In a decorative wall mirror, this piece keeps a 200 mm glass disc off the metal lip in front of it and takes up unevenness in a machined brass recess. The recess is 202 mm across, the lip's opening is 190 mm, and the finished gap between lip and glass is 1.5 mm; the piece must not show from the front, and four small tabs behind the glass can hold it down with about 30 N each. Rooms are dry and heated, and 1,500 mirrors are made a year, with one in each.

With only 120 N available around the whole edge, the bedding has to be soft. I use silicone sponge sheet, cut on a steel-rule die.

Stock 2 mm thick is squeezed by 0.5 mm, or 25 percent, in the 1.5 mm gap. Over the 2,460 mm² that the glass covers, an assumed 0.05 MPa would give 123 N, 3 N more than the tabs can hold. The sheet must therefore be a soft grade that pushes back with no more than 0.035 MPa at 25 percent, which gives 86 N and leaves 34 N in hand. Thicker stock would push harder, so sheet thickness needs checking on delivery.

The inner diameter is 192 mm, which sets the edge 1 mm back from the opening and out of sight from the front. The outer diameter is 201.6 mm, so the ring drops into the recess and centres itself. That leaves a web of 4.8 mm, wide enough to cut and handle cleanly.

The model, in FreeCAD:

```python
"""Bedding."""

import FreeCAD as App
import Part
from FreeCAD import Vector

RECESS_D = 202
BEDDING_ID = 192
BEDDING_T = 2
PAD_D = RECESS_D - 0.4

outer = Part.makeCylinder(PAD_D / 2, BEDDING_T)
inner = Part.makeCylinder(BEDDING_ID / 2, BEDDING_T)

result = outer.cut(inner)
Part.show(result)
```
